Wanted: the tyre for a drive wheel of a heavy, slow vehicle.

It goes on an iron core of 234 mm diameter and 100 mm width. The rim has four grooves, 6 mm wide and 2 mm deep, at 20, 40, 60 and 80 mm from the inner face. The wheel's axis stands 145 mm above the floor when unloaded.

Each wheel carries 3,135 kg at up to 2.5 km/h, and half as much again in shocks, with a thrust of 2.6 kN lasting and 6.5 kN at peak. The unit also swivels while the vehicle stands, with the wheels 300 mm from the turning axis, so the tyre is scrubbed sideways under full load. Floors are dry concrete with joints, at 5 to 40 °C.

Worn tyres are changed together with their cores. 400 a year.

Load decides the material. The tyre is 28 mm thick and has 88 mm of flat width, so it carries 31 kN/88 mm = 350 N per millimetre. Plain rubber would squash far too much. I use a cast polyurethane elastomer, NDI-polyester at 95 Shore A, good for 3,200 kg at this speed. That is only 2% above the need, so load and speed must not grow, and life and shocks have to be proved by test.

The running face is flat across, to spread the load. Both shoulders are rounded to 6 mm so that scrubbing does not tear a sharp edge.

Polyurethane is poured and cured directly on the blasted and primed rim. It bonds there and fills the four grooves, which key it against sideways force. The mould is in two parts and splits at the outer shoulder. It locates the core by its bearing seats, so the tread runs true to the axle.

CAD program (FreeCAD, mm):

```python
"""Tread. Bonded to the grooved, blasted and primed rim of the core."""

import FreeCAD as App
import Part
from FreeCAD import Vector

WHEEL_D = 290
WHEEL_W = 100
TREAD_EDGE_R = 6
CORE_D = 234
RIM_GROOVE_ZS, RIM_GROOVE_W, RIM_GROOVE_DEPTH = (20, 40, 60, 80), 6, 2  # they key the tread against the scrub of steering


def ring(bore, outside, z0, z1):
    base = Vector(0, 0, z0)
    return Part.makeCylinder(outside / 2, z1 - z0, base).cut(Part.makeCylinder(bore / 2, z1 - z0, base))


def rim_grooves():
    return [
        ring(CORE_D - 2 * RIM_GROOVE_DEPTH, CORE_D, z - RIM_GROOVE_W / 2, z + RIM_GROOVE_W / 2)
        for z in RIM_GROOVE_ZS
    ]


tread = ring(CORE_D, WHEEL_D, 0, WHEEL_W)
outer_edges = [e for e in tread.Edges if isinstance(e.Curve, Part.Circle) and e.Curve.Radius > CORE_D / 2 + 1]
tread = tread.makeFillet(TREAD_EDGE_R, outer_edges)
tread = tread.multiFuse(rim_grooves()).removeSplitter()

result = tread
Part.show(result)
```
